- Rear cap of a servo motor: covers the encoder and holds its signal socket. IP64.
- Datum: joint with the motor, z = 0, rearward positive, y up.
- Motor: flat face, four M4 screws on a 78 mm circle at 45 degrees.
- Encoder carrier: 66 mm disc reaching to z = 2.2, held to this part by three M2.5 screws from the front, on a 55 mm circle at 21, 159 and 249 degrees. An O-ring of 1.5 mm cord sits round it.
- Inside: 54 mm board with plugs up to z = 25, and a cable loop to z = 30. The board has round notches, 7.6 mm across and centred on the three M2.5 screws, which let this part's bosses pass.
- Signal socket, facing up: body 14.3 x 11.8 mm, 12 mm long with the 17 x 14 mm flange at its top, which is 1.2 mm thick. A plug's hood lands on a 1 mm gasket on the flange; flange, gasket and hood take 7 mm of depth in all. The hood latches 2.2 to 3.7 mm below the mouth, in front and at both sides.
- Room: to z = 55 and y = 60.
- 20,000 a year.

The signal port has to be part of the cap if it is to seal without another joint. So I cast both in one, in A380, with a slide for the port's tower.

The tower's top is 45.1 mm above the axis, with a milled 17 x 14 mm bore, 7 mm deep. Its front wall is only 1.1 mm thick, too thin for a latch pocket 0.8 mm deep, so a rounded nose thickens it there. The rear half is 22 mm wide instead of 20, which leaves 1.7 mm behind the side pockets.

At the mouth, a step 1.15 mm deep and 2 mm wide squeezes the 1.5 mm cord by 23% against the motor's face. The carrier seats at z = 2.2 on a faced shoulder and three tapped bosses. The crown is 2.5 mm thick and ends at z = 36.5, clear of the cable loop. Four ears take the M4 screws outside the seal.

The part in FreeCAD (millimetres):

```python
"""Encoder housing."""

import FreeCAD as App
import Part
from FreeCAD import Vector
import math

STOCK = 0.6
GLUE = 0.05
THREADS = {2.5: (0.45, 5.5, 6.5), 3: (0.5, 5.5, 6.5), 4: (0.7, 9, 10.5), 6: (1, 14.5, 17), 8: (1.25, 19, 25)}  # pitch, tapped depth, drilled depth
DRILL_POINT = 140
CARRIER_D = 66
CARRIER_RIM = 2.2
HOUSING_PLAY = 0.2
CARRIER_SCREW_PCD = 55
CARRIER_SCREW_ANGLES = (21, 159, 249)
CARRIER_BOSS_D = 6
BOARD_SCREW = 2.5
HOUSING_LEN, HOUSING_CROWN = 32.5, 4
HOUSING_R = {0: 34.6, 16: 33.5, HOUSING_LEN: 31.3}
HOUSING_ROOM_R, HOUSING_WALL = (29.2, 27.8), 2.5
GROOVE_WIDE, GROOVE_DEEP, GROOVE_STEP, GROOVE_FLARE = 7, 1.3, 42, 24
TOP_BAND_WIDE, TOP_BAND_DEEP = 35, 1.1
FOOT_D = 75
FOOT = 4
EAR = 2.5
EAR_PCD = 78
EAR_D = 10
EAR_SEAT_D = 8.4
EAR_HOLE = 4.5
EAR_ANGLES = (45, 135, 225, 315)
GLAND_WIDE = 2.1
GLAND_DEEP = 1.15
TOWER_FROM, TOWER_STEP, TOWER_TO, TOWER_TOP, TOWER_DRAFT = 12.2, 19.8, 28.4, 45.1, 1.5
TOWER_WIDE, TOWER_ROUND, TOWER_BACK_WIDE, TOWER_BACK_ROUND, STEP_ROUND = 20, 8, 22, 2, 0.2
TOWER_MID = (TOWER_FROM + TOWER_TO) / 2
SHOULDER_TOP, SHOULDER_BEVEL, SHOULDER, SHOULDER_ENDS = 34.8, 0.9, 0.8, 0.3  # heights, and how far it stands out at the sides and at the ends
SKIRT, SKIRT_FALL = ((33.7, 0.5, 0), (26.8, 6.7, 4.7)), 6  # height amid the tower, and spread at the sides and ends; fall toward the rear in degrees
NOSE_AT, NOSE_WIDE, NOSE_KNEE, NOSE_RAMP, NOSE_ROUND = 9.2, 9, 42.6, 37, 2.3  # the ramp falls from the tower's top, in degrees
PORT, PORT_DEEP, PORT_LEAD = (17, 14, 6.7, 3), 7, 0.3  # width, length, front and rear radius
LATCH_AT, LATCH_HIGH, LATCH_DEEP, LATCH_D, LATCH_BACK = 41.4, 1.5, 0.8, 10, 1.7
LATCHES = [(0, (PORT[1] - LATCH_D) / 2 + LATCH_DEEP), *((side * ((PORT[0] - LATCH_D) / 2 + LATCH_DEEP), -LATCH_BACK) for side in (1, -1))]
JACK_SIZE = (14.3, 11.8, 5.4, 1)
JACK_LEN = 12
JACK_FLANGE = 1.2
JACK_TOP = TOWER_TOP - PORT_DEEP + JACK_FLANGE

ORIGIN = Vector(0, 0, 0)
X_AXIS = Vector(1, 0, 0)
Z_AXIS = Vector(0, 0, 1)


def polar(r, angle):
    return r * math.cos(math.radians(angle)), r * math.sin(math.radians(angle))


def slope(length, angle):
    return length * math.tan(math.radians(angle))


def arc(centre, start, end):
    """The short arc about a centre from start to end."""
    middle = (start - centre).normalize() + (end - centre).normalize()
    return Part.Arc(start, centre + middle.normalize() * start.distanceToPoint(centre), end).toShape()


def crown_centre(top, r, z):
    """The centre, on the axis, of the arc that falls from the top to (r, z)."""
    return Vector(0, 0, top - (r ** 2 + (top - z) ** 2) / (2 * (top - z)))


def half_section(*points):
    """The outline (radius, z) of a round piece."""
    return [Vector(r, 0, z) for r, z in points]


def revolved(edges):
    return Part.Face(Part.Wire(edges)).revolve(ORIGIN, Z_AXIS, 360)


def taper(d, start, end, angle):
    """A drafted round from z = start, where it is d across, narrowing toward z = end."""
    height = abs(end - start)
    return Part.makeCone(d / 2, d / 2 - slope(height, angle), height, Vector(0, 0, start), Vector(0, 0, end - start))


def tapped(size):
    """A blind hole from z = 0 down with the drill's point; its first length is tapped."""
    pitch, thread, depth = THREADS[size]
    r = (size - pitch) / 2
    points = half_section((0, 0), (size / 2, 0), (size / 2, -thread), (r, -thread), (r, -depth), (0, -depth - slope(r, 90 - DRILL_POINT / 2)), (0, 0))
    return revolved(Part.makePolygon(points).Edges)


def on_circle(shape, diameter, angles):
    return [shape.translated(Vector(*polar(diameter / 2, angle), 0)) for angle in angles]


def on_tower(plan, height=TOWER_TOP, middle=TOWER_MID, fall=0):
    """Lay a plan across the tower at a height, with its front (+y) toward the housing's mouth."""
    plan.Placement = App.Placement(Vector(0, height, middle), App.Rotation(X_AXIS, fall - 90))
    return plan


def housing_room():
    (mouth, top), roof, shoulder = HOUSING_ROOM_R, HOUSING_LEN + HOUSING_CROWN - HOUSING_WALL, CARRIER_RIM - STOCK
    fillet = 1.5
    corner_z = HOUSING_LEN - HOUSING_WALL + 0.6
    crown = crown_centre(roof, top, corner_z)
    crown_r = roof - crown.z

    # round between the drafted wall and the crown
    foot = Vector(mouth, 0, shoulder)
    up = (Vector(top, 0, corner_z) - foot).normalize()
    inward = Vector(-up.z, 0, up.x)
    offset = foot + inward * fillet - crown
    along = -offset.dot(up) + math.sqrt(offset.dot(up) ** 2 - offset.dot(offset) + (crown_r - fillet) ** 2)
    centre = crown + offset + up * along
    wall_end = centre - inward * fillet
    crown_end = crown + (centre - crown).normalize() * crown_r

    points = half_section((0, roof), (0, -STOCK), (CARRIER_D / 2 - 0.3, -STOCK), (CARRIER_D / 2 - STOCK, shoulder), (mouth, shoulder))
    edges = Part.makePolygon(points + [wall_end]).Edges
    room = revolved(edges + [arc(centre, wall_end, crown_end), arc(crown, crown_end, points[0])])
    boss = taper(CARRIER_BOSS_D + 2 * slope(roof - shoulder, 1), roof, shoulder, 1)
    return room.cut(on_circle(boss, CARRIER_SCREW_PCD, CARRIER_SCREW_ANGLES))


def sunk_band(wide, deep):
    """A band along the housing's side toward +x, with flared walls."""
    sections = []
    for z, r in {**HOUSING_R, HOUSING_LEN + 3: HOUSING_R[HOUSING_LEN] - 0.45}.items():
        floor = r - deep
        angle = math.degrees(math.asin(wide / 2 / floor))
        (x, y), (out, aside) = polar(floor, angle), polar(3.5, angle + GROOVE_FLARE)
        bottom = Part.Arc(Vector(x, -y, z), Vector(floor, 0, z), Vector(x, y, z)).toShape()
        points = [(x, y), (x + out, y + aside), (r + 5, y + aside), (r + 5, -y - aside), (x + out, -y - aside), (x, -y)]
        sections.append(Part.Wire([bottom] + Part.makePolygon([Vector(px, py, z) for px, py in points]).Edges))
    return Part.makeLoft(sections, True, False, False, 8)


def round_nosed(wide, long, front, back, grow=0):
    """The plan of the signal port, with large radii toward the front (+y) and small ones behind."""
    x, y = wide / 2 + grow, long / 2 + grow
    f, b = front + grow, back + grow
    centres = [Vector(x - b, b - y, 0), Vector(x - f, y - f, 0), Vector(f - x, y - f, 0), Vector(b - x, b - y, 0)]
    points = [
        Vector(x - b, -y, 0), Vector(x, b - y, 0),
        Vector(x, y - f, 0), Vector(x - f, y, 0),
        Vector(f - x, y, 0), Vector(-x, y - f, 0),
        Vector(-x, b - y, 0), Vector(b - x, -y, 0),
    ]
    edges = []
    for i, centre in enumerate(centres):
        start, end, following = points[2 * i], points[2 * i + 1], points[(2 * i + 2) % 8]
        edges += [arc(centre, start, end), Part.makeLine(end, following)]
    return Part.Wire(edges)


def tower_half(wide, start, end, front, back, root):
    """A drafted block between two stations, with its corner radii, which widens in a bevelled shoulder above its root."""
    ledge = SHOULDER_TOP - SHOULDER_BEVEL
    sections = []
    for height, side, ends in ((TOWER_TOP, 0, 0), (SHOULDER_TOP, 0, 0), (ledge, SHOULDER, SHOULDER_ENDS), (root, SHOULDER, SHOULDER_ENDS)):
        draft = slope(TOWER_TOP - height, TOWER_DRAFT)
        plan = round_nosed(wide + 2 * side, end - start + 2 * ends, front + ends, back + side, draft)
        sections.append(on_tower(plan, height, (start + end) / 2))
    return Part.makeLoft(sections, True, True)


def nose_ramp():
    """All that lies over the slope in which the tower's front falls away."""
    top = NOSE_AT + slope(TOWER_TOP + 1 - NOSE_KNEE, 90 - NOSE_RAMP)
    points = [(TOWER_TOP + 1, top), (NOSE_KNEE - slope(1, NOSE_RAMP), NOSE_AT - 1), (TOWER_TOP + 1, NOSE_AT - 1), (TOWER_TOP + 1, top)]
    side = Part.Face(Part.makePolygon([Vector(-TOWER_WIDE, y, z) for y, z in points]))
    return side.extrude(Vector(2 * TOWER_WIDE, 0, 0))


def tower_nose(root):
    """A rounded rib on the tower's front."""
    sections = []
    for height in (TOWER_TOP, root):
        draft = slope(TOWER_TOP - height, TOWER_DRAFT)
        x, front, back = NOSE_WIDE / 2 + draft, NOSE_AT - draft, TOWER_FROM + 2 + draft
        points = [(-x, front), (x, front), (x, back), (-x, back), (-x, front)]
        sections.append(Part.makePolygon([Vector(px, height, pz) for px, pz in points]))
    nose = Part.makeLoft(sections, True, True).cut(nose_ramp())
    edges = [e for e in nose.Edges if e.CenterOfMass.z < TOWER_FROM - 1 and e.CenterOfMass.y > root + 1]
    return nose.makeFillet(NOSE_ROUND, edges)


def tower():
    """A round front half and a wider, square rear half; under their shoulder the foot flares out into the housing."""
    root = HOUSING_ROOM_R[1] - 1
    block = tower_half(TOWER_WIDE, TOWER_FROM, TOWER_TO - TOWER_BACK_ROUND, TOWER_ROUND, TOWER_BACK_ROUND, root)
    block = block.cut(nose_ramp())
    block = block.fuse(tower_half(TOWER_BACK_WIDE, TOWER_STEP, TOWER_TO, STEP_ROUND, TOWER_BACK_ROUND, root))
    sections = []
    for height, side, ends in SKIRT:
        plan = round_nosed(TOWER_WIDE + 2 * side, TOWER_TO - TOWER_FROM + 2 * ends, TOWER_ROUND + ends, TOWER_BACK_ROUND + ends)
        sections.append(on_tower(plan, height, fall=SKIRT_FALL))
    block = block.fuse(Part.makeLoft(sections, True, True))
    return block.fuse(tower_nose(root)).removeSplitter()


def housing_body():
    """The round, crowned body."""
    fillet = 0.8
    top = HOUSING_LEN + HOUSING_CROWN
    low, mid, high = half_section(*((r, z) for z, r in HOUSING_R.items()))
    side = Part.Circle(low, mid, high)
    crown = crown_centre(top, high.x, high.z)
    crown_r = top - crown.z

    # round between the side and the crown
    apart = side.Center - crown
    distance = apart.Length
    toward = apart * (1 / distance)
    along = ((crown_r - fillet) ** 2 - (side.Radius - fillet) ** 2 + distance ** 2) / (2 * distance)
    across = math.sqrt((crown_r - fillet) ** 2 - along ** 2)
    centre = crown + toward * along + Vector(toward.z, 0, -toward.x) * across
    side_end = side.Center + (centre - side.Center).normalize() * side.Radius
    crown_end = crown + (centre - crown).normalize() * crown_r

    peak = Vector(0, 0, top)
    return revolved([
        arc(side.Center, low, side_end),
        arc(centre, side_end, crown_end),
        arc(crown, crown_end, peak),
        Part.makeLine(peak, ORIGIN),
        Part.makeLine(ORIGIN, low),
    ])


def ear():
    """A drafted slot toward +x, from the foot out around the screw."""
    inner, outer = (EAR_PCD - EAR_D) / 2, EAR_PCD / 2
    sections = []
    for z, r in ((-STOCK, EAR_D / 2), (EAR, EAR_D / 2 - slope(EAR + STOCK, 3))):
        a, b, c, d = Vector(outer, -r, z), Vector(outer, r, z), Vector(inner, r, z), Vector(inner, -r, z)
        sections.append(Part.Wire([
            Part.Arc(a, Vector(outer + r, 0, z), b).toShape(),
            Part.makeLine(b, c),
            Part.Arc(c, Vector(inner - r, 0, z), d).toShape(),
            Part.makeLine(d, a),
        ]))
    return Part.makeLoft(sections, True, True)


def housing_casting():
    housing = housing_body()
    groove = sunk_band(GROOVE_WIDE, GROOVE_DEEP)
    for angle in (side + k * GROOVE_STEP for side in (0, 180) for k in (-1, 0, 1)):
        housing = housing.cut(groove.rotated(ORIGIN, Z_AXIS, angle))
    housing = housing.cut(sunk_band(TOP_BAND_WIDE, TOP_BAND_DEEP).rotated(ORIGIN, Z_AXIS, 90))
    housing = housing.fuse(tower())
    housing = housing.fuse(taper(FOOT_D, -STOCK, FOOT, 3))
    housing = housing.fuse([ear().rotated(ORIGIN, Z_AXIS, angle) for angle in EAR_ANGLES]).removeSplitter()
    housing = housing.cut(on_circle(taper(EAR_SEAT_D, FOOT, EAR, 5), EAR_PCD, EAR_ANGLES))
    housing = housing.cut(housing_room())
    # the window for the signal socket
    window = Part.makeLoft([
        on_tower(round_nosed(*JACK_SIZE, GLUE), JACK_TOP - JACK_LEN - 1),
        on_tower(round_nosed(*JACK_SIZE, GLUE + slope(JACK_LEN + 1, 1.5)), JACK_TOP),
    ], True, True)
    housing = housing.cut(window)
    return housing.cut(on_circle(taper(EAR_HOLE + 0.3, -STOCK, EAR, 3), EAR_PCD, EAR_ANGLES))


def housing_mouth():
    """The outline (radius, z) of the seal's gland and the carrier's seat."""
    bore, gland = (CARRIER_D + HOUSING_PLAY) / 2, CARRIER_D / 2 + GLAND_WIDE
    return [(gland, -1), (gland, GLAND_DEEP), (bore + 0.3, GLAND_DEEP), (bore, GLAND_DEEP + 0.3), (bore, CARRIER_RIM)]


housing = housing_casting()
housing = housing.cut(Part.makeBox(100, 100, 2 * STOCK, Vector(-50, -50, -2 * STOCK)))  # foot
mouth = half_section((0, -1), *housing_mouth(), (0, CARRIER_RIM), (0, -1))
housing = housing.cut(revolved(Part.makePolygon(mouth).Edges))
screw = tapped(BOARD_SCREW).rotated(ORIGIN, X_AXIS, 180).translated(Vector(0, 0, CARRIER_RIM))
housing = housing.cut(on_circle(screw, CARRIER_SCREW_PCD, CARRIER_SCREW_ANGLES))

port = Part.Face(on_tower(round_nosed(*PORT))).extrude(Vector(0, -PORT_DEEP, 0))
housing = housing.cut(port)
lead = Part.makeLoft([
    on_tower(round_nosed(*PORT), TOWER_TOP - PORT_LEAD),
    on_tower(round_nosed(*PORT, PORT_LEAD + 0.1), TOWER_TOP + 0.1),
], True, True)
housing = housing.cut(lead)
latches = [Part.makeCylinder(LATCH_D / 2, LATCH_HIGH, Vector(x, LATCH_AT, TOWER_MID - y), Vector(0, 1, 0)) for x, y in LATCHES]
housing = housing.cut(latches)

result = housing.removeSplitter()
Part.show(result)
```
